- Exchangeable tip of a gripper finger, between its carrier and a rubber pad. It is a wear part and gets changed with hand tools.
- Datum: the corner of the carrier's L-shaped seat, where an upright face meets a shelf. Heights are from the shelf.
- Upright face: 24 mm wide and 18.7 mm high; the carrier's flat top runs 6.2 mm back from it. The seat's inner corner and the edge between upright face and top are rounded by 1.5 mm.
- In that face: two 3.4 mm through holes at 8.5 high, 6.5 mm to each side of the middle, reached from behind. A 3 mm dowel stands out 4 mm at 12.5 high.
- Pad: 24 mm wide, 2 mm thick, reaching up to 28.7. Two 2.9 mm studs, 1.5 mm long, stand on its back at 4.5 and 22.5 high. Its gripping face belongs 11.7 mm in front of the upright face.
- Loads: 160 N on the pad in a grip; 150 N downward and 27 N sideways in knocks.
- Make 1,000 a year.

Pad and seat leave 11.7 - 2 = 9.7 mm for the metal, so the tip is a solid block milled from 7075, which resists dents when it strikes a tote. It is 24 mm wide and 29 mm high.

Two M3 threads run through the full 9.7 mm. The screws come from behind the carrier, and the pad covers the open ends, so the gripping side stays smooth and a change needs one key.

The dowel alone sets the height: foot and hood each clear the carrier by 0.1 mm, so they can't fight it. Under 150 N the dowel sees 150 / 7.07 = 21 MPa of shear. The hood reaches back over the carrier's top and slopes forward to a thinner end.

Two holes, 3 mm across and 2 mm deep, place the pad while its glue sets. The upper edges along the two sides are rounded by 2 mm and the one at the back by 3.5 mm, since they hit things first. The front one stands 29.1 - 28.7 = 0.4 mm above the pad, where a sharp edge could scratch goods and hands, so it has a 0.3 mm chamfer. This runs round the whole front face, and under the pad's rim it takes up surplus glue.

The part in build123d (millimetres):

```python
"""Fingertip.

x runs back from the pad toward the carrier, y up and z across. The corner of the carrier's seat, from which the brief measures, lies at x = 5.6, y = 9.5.
"""

import math
from build123d import *

SLIP = 0.02  # play of a pin in a reamed hole
SIDE = 0.1
REAM_ROOM = 0.6  # drilled hole under a blind reamed one
TIP_W = 24
SEAT_Y = 9.5
HORN_X = 5.6
HORN_TOP = 28.2
TIP_TOP, HOOD_BACK, TIP_BACK, TIP_EDGE, SEAT_R = 38.6, 11, 6.7, 2, 1.5
FRONT_EDGE = 0.3  # chamfer round the front face, whose top stands above the pad
PAD_FACE = -6.1
PAD_T = 2
TIP_SCREW_Y = 18
TIP_SCREW_Z = 6.5
TIP_DOWEL_Y = 22
TIP_DOWEL = (3, 8)
TIP_DOWEL_DEPTH = 4.3
PAD_STUD_Y, PAD_STUD_D, PAD_STUD_H = (14, 32), 3, 1.5


def outline(corners, plane=Plane.XY):
    """A face through corners (x, y), (x, y, radius) or (x, y, -chamfer)."""
    if sum(a[0] * b[1] - a[1] * b[0] for a, b in zip(corners, corners[1:] + corners[:1])) < 0:
        corners = corners[::-1]
    points, ends = [Vector(corner[0], corner[1]) for corner in corners], []
    for k, (point, corner) in enumerate(zip(points, corners)):
        size = corner[2] if len(corner) > 2 else 0
        back, on = (points[k - 1] - point).normalized(), (points[(k + 1) % len(points)] - point).normalized()
        half = math.radians(back.get_angle(on)) / 2
        cut = size / math.tan(half) if size > 0 else -size
        crown = point + (back + on).normalized() * size * (1 / math.sin(half) - 1) if size > 0 else None
        ends.append((point + back * cut, crown, point + on * cut))
    edges = []
    for (start, crown, end), (following, _, _) in zip(ends, ends[1:] + ends[:1]):
        if crown is not None:
            edges.append(Edge.make_three_point_arc(start, crown, end))
        elif (end - start).length > 1e-6:
            edges.append(Edge.make_line(start, end))
        if (following - end).length > 1e-6:
            edges.append(Edge.make_line(end, following))
    return plane * Face(Wire(edges))


def facing(point, way):
    """Where a hole starts: at point, on a face that looks along way."""
    return Plane(origin=point, z_dir=way).location


def reamed_hole(d, depth):
    """A blind dowel hole, with the drilled room under the reamer."""
    Hole(d / 2, depth)
    Hole((round(d, 1) - 0.2) / 2, depth + REAM_ROOM)


def outer_edges(part):
    """The outlines of a plate's two faces."""
    faces = part.faces().sort_by(Axis.Z)
    return faces[0].outer_wire().edges() + faces[-1].outer_wire().edges()


face, foot, hood = PAD_FACE + PAD_T, SEAT_Y + SIDE, HORN_TOP + SIDE  # the dowel sets its height
with BuildPart() as tip:
    extrude(outline([(face, foot), (HORN_X, foot, SEAT_R + 0.2), (HORN_X, hood, SEAT_R), (HOOD_BACK, hood), (TIP_BACK, TIP_TOP, 3.5), (face, TIP_TOP)]), TIP_W / 2, both=True)
    fillet([e for e in outer_edges(tip.part) if e.center().Y > hood + 1], TIP_EDGE)
    chamfer(tip.faces().sort_by(Axis.X)[0].outer_wire().edges(), FRONT_EDGE)
    with Locations(*[facing((HORN_X, TIP_SCREW_Y, way * TIP_SCREW_Z), (1, 0, 0)) for way in (1, -1)]):
        Hole(3 / 2, HORN_X - face)
    with Locations(facing((HORN_X, TIP_DOWEL_Y, 0), (1, 0, 0))):
        reamed_hole(TIP_DOWEL[0] + SLIP, TIP_DOWEL_DEPTH)
    with Locations(*[facing((face, y, 0), (-1, 0, 0)) for y in PAD_STUD_Y]):
        Hole(PAD_STUD_D / 2, PAD_STUD_H + 0.5)

result = tip.part
```
